The driven arm of a fast pick robot; low inertia matters. 300 a year, exposed to splashes.

Datum: shoulder axis, arm's mid-plane; x to the elbow, y up with the arm level.
- Reducer output face 18 from the mid-plane, at z -18 (behind the arm when the elbow points right): 63 h7 pilot; on a 50 circle at 45° steps, a 6 mm dowel at 0° and seven M6.
- Elbow at x 258: an M8 ball stud on each flank, seats 46 apart, tightened to 14 kN.
- Fixed collar 27 from the mid-plane, reducer's side. A 5 mm gauge pin passes at (65, 0).
- Upper stop pad, 36 x 42, meets the back 54 out when 32° up. Lower pad, 24 x 42, centred 70 from the axis, faces the arm along a ray at 121° when 91° down.
- One arm carries a cable bar: two M3 on the back at x 204, one 14 from the mid-plane away from the reducer, the other 10 toward it.
- Peak 135 N m.

Low inertia asks for aluminium with most of its inside removed; 7075 also gives the M8 threads strength for the studs' preload. Bare, it would pit under the splashes, so the arm is anodised. The arm is 42 wide. Six pockets, 36 deep, are milled from the side away from the reducer and leave a 6 mm floor and slanting webs.

Bending peaks at about 30 MPa along the arm even if only the floor is counted: at x 180, 41 N m on 6 x 37 mm. So stiffness, not strength, sets the section, and the arm tapers toward the elbow.

A ramp widens the tip to 46 for the studs. At the hub the M6 heads are sunk to 15 of grip, and a 3 mm deep seat takes the pilot. A heel of radius 82 behind the hub meets the lower pad; the arm's own back meets the upper one. The seat and the gauge pin's hole share one set-up, so the zero is true to the drive.

The part in CadQuery (millimetres):

```python
"""Upper arm."""

import math
import cadquery as cq

ARM_L = 258
PITCH = {3: 0.5, 4: 0.7, 5: 0.8, 6: 1, 8: 1.25, 10: 1.5}
TAP_DRILL = {3: 2.5, 4: 3.3, 5: 4.2, 8: 6.8, 10: 8.5}
CLEAR = {3: 3.4, 4: 4.5, 5: 5.5, 6: 6.6, 8: 9, 10: 11, 16: 17.5}
COUNTERBORE = {5: 10, 6: 11, 8: 15, 10: 17.5}
THREAD = {3: 10, 4: 12, 5: 15, 8: 16, 10: 24}  # how deep blind holes are tapped
LEAD_IN = 0.5
REDUCER_Y = 18
OUT_D, OUT_PCD, OUT_PIN = 63, 50, 6  # ISO 9409-1-50, with seven M6
COLLAR_PCD = 130
ZERO_D = 5
HEEL_ANGLE = 212
HEEL_R = 82
HEEL_T = 16
HEEL_BEVEL = 5
HEEL_ROOT = 9
ARM_W, TIP_W, HUB_R, NOSE_R, ARM_BEVEL = 42, 46, 47, 10, 1
HUB_ANGLES, NOSE_ANGLES = (96, -61), (32, -135)
ARM_BACK, ARM_BROW, ARM_BELLY, ARM_THROAT, THROAT_R = (130, 48.5), (252, 27), (107, -7.5), (239, 5.5), 9
TIP_STEP = ((230, 0), (235, 36))  # the foot of the 45 degree ramp up to the tip
POCKET_R, POCKET_DEPTH = 4.5, 36
POCKETS = (  # centres of the corner radii
    ((55, -15), (79, -6), (70, 24)),
    ((83, 41), (92, 7), (113, 40)),
    ((107, 3), (140, 8), (128, 34.5)),
    ((142, 38.5), (154, 11), (172, 34)),
    ((175.5, 12.5), (202.5, 14), (194, 29)),
    ((210, 28.5), (217, 14), (222, 14.5), (225, 25.5)),
)
HUB_HOLE, HUB_GRIP, HUB_PIN_L = 28, 15, 14
STUD_M = 8
CARRIER_AT = 204
CARRIER_SCREWS = (-14, 10)
CARRIER_THREAD = 7.5


def polar(r, angle, centre=(0, 0)):
    return centre[0] + r * math.cos(math.radians(angle)), centre[1] + r * math.sin(math.radians(angle))


def circle_of(pcd, count, start=0):
    return [polar(pcd / 2, start + 360 * k / count) for k in range(count)]


def level(z, down=False):
    """A workplane for holes that enter a level face from above, or from below."""
    return cq.Workplane(cq.Plane(origin=(0, 0, z), xDir=(1, 0, 0), normal=(0, 0, -1 if down else 1)))


def drill_depth(m, depth):
    return math.ceil(depth + 3 * PITCH[m])


def tapped(places, m, depth=None):
    """A blind thread, drilled three pitches deeper."""
    depth = depth or THREAD[m]
    return places.cboreHole(TAP_DRILL[m], m, depth, drill_depth(m, depth))


ZERO_SPOT = (COLLAR_PCD / 2, 0)
HUB_PIN_SPOT, *HUB_SCREW_SPOTS = circle_of(OUT_PCD, 8)
HUB_TOP, HUB_LOW = (polar(HUB_R, a) for a in HUB_ANGLES)
NOSE_TOP, NOSE_LOW = (polar(NOSE_R, a, (ARM_L, 0)) for a in NOSE_ANGLES)


def back_plane(x):
    """On the arm's back: x along it, z square to it."""
    back = cq.Edge.makeThreePointArc(*(cq.Vector(*p, 0) for p in (ARM_BROW, ARM_BACK, HUB_TOP)))
    centre = back.arcCenter()
    rise = math.sqrt(back.radius() ** 2 - (x - centre.x) ** 2)
    normal = cq.Vector(x - centre.x, rise, 0)
    return cq.Plane(origin=centre + normal, xDir=(normal.y, -normal.x, 0), normal=normal)


def arm_slab(width):
    heel = [(0, 0), (HEEL_R, 0), (HEEL_R, HEEL_T - HEEL_BEVEL), (HEEL_R - HEEL_BEVEL, HEEL_T), (0, HEEL_T)]  # for the lower stop
    stop = level(-width / 2).polyline(heel).close().extrude(width).rotate((0, 0, 0), (0, 0, 1), HEEL_ANGLE)
    return (
        level(-width / 2)
        .moveTo(*HUB_LOW)
        .threePointArc(ARM_BELLY, ARM_THROAT)
        .lineTo(*NOSE_LOW)
        .threePointArc((ARM_L + NOSE_R, 0), NOSE_TOP)
        .lineTo(*ARM_BROW)
        .threePointArc(ARM_BACK, HUB_TOP)
        .threePointArc((-HUB_R, 0), HUB_LOW)
        .close()
        .extrude(width)
        .edges("|Z")
        .filter(lambda e: min(math.dist((e.Center().x, e.Center().y), p) for p in (ARM_THROAT, ARM_BROW)) < 1)
        .fillet(THROAT_R)
        .union(stop)
        .edges("|Z")
        .filter(lambda e: e.Center().x < 0 and e.Center().y < 0 and math.hypot(e.Center().x, e.Center().y) < HUB_R + 1)
        .fillet(HEEL_ROOT)
        .faces("|Z")
        .edges()
        .chamfer(ARM_BEVEL)
    )


def arm_tip():
    """The wider end, with a ramp down to each flank."""
    foot, head = (cq.Vector(*p, 0) for p in TIP_STEP)
    low, high, rise = ARM_W / 2 - 2 * ARM_BEVEL, TIP_W / 2 + 1, (TIP_W - ARM_W) / 2 + 1
    return (
        cq.Workplane(cq.Plane(origin=foot, xDir=(head - foot).cross(cq.Vector(0, 0, 1)), normal=foot - head))
        .polyline([(-2 * ARM_BEVEL, -low), (rise, -high), (2 * HUB_R, -high), (2 * HUB_R, high), (rise, high), (-2 * ARM_BEVEL, low)])
        .close()
        .extrude(2 * HUB_R, both=True)
        .intersect(arm_slab(TIP_W))
    )


arm = arm_slab(ARM_W).union(arm_tip())
for centres in POCKETS:
    arm = arm.cut(level(ARM_W / 2).polyline(centres).close().offset2D(POCKET_R).extrude(-POCKET_DEPTH))

arm = arm.copyWorkplane(level(ARM_W / 2)).pushPoints([(0, 0)]).hole(HUB_HOLE)
arm = (
    arm.copyWorkplane(level(ARM_W / 2))
    .pushPoints(HUB_SCREW_SPOTS)
    .cboreHole(CLEAR[6], COUNTERBORE[6], ARM_W / 2 + REDUCER_Y - HUB_GRIP)
)

lead_in = cq.Solid.makeCone(OUT_D / 2 + LEAD_IN, OUT_D / 2, LEAD_IN, cq.Vector(0, 0, -ARM_W / 2), cq.Vector(0, 0, 1))
arm = (
    arm.copyWorkplane(level(-ARM_W / 2, down=True))
    .pushPoints([(0, 0)])
    .hole(OUT_D, ARM_W / 2 - REDUCER_Y)
    .cut(cq.Workplane(obj=lead_in))
)
arm = (
    arm.copyWorkplane(level(-REDUCER_Y, down=True))
    .pushPoints([HUB_PIN_SPOT])
    .cskHole(OUT_PIN, OUT_PIN + 2 * LEAD_IN, 90, HUB_PIN_L - 4)
)
# through the first pocket's floor
arm = arm.copyWorkplane(level(-ARM_W / 2, down=True)).pushPoints([ZERO_SPOT]).hole(ZERO_D, ARM_W - POCKET_DEPTH)

arm = tapped(arm.copyWorkplane(level(TIP_W / 2)).pushPoints([(ARM_L, 0)]), STUD_M)
arm = tapped(arm.copyWorkplane(level(-TIP_W / 2, down=True)).pushPoints([(ARM_L, 0)]), STUD_M)
arm = tapped(
    arm.copyWorkplane(cq.Workplane(back_plane(CARRIER_AT))).pushPoints([(0, y) for y in CARRIER_SCREWS]),
    3,
    CARRIER_THREAD,
)

result = arm
```
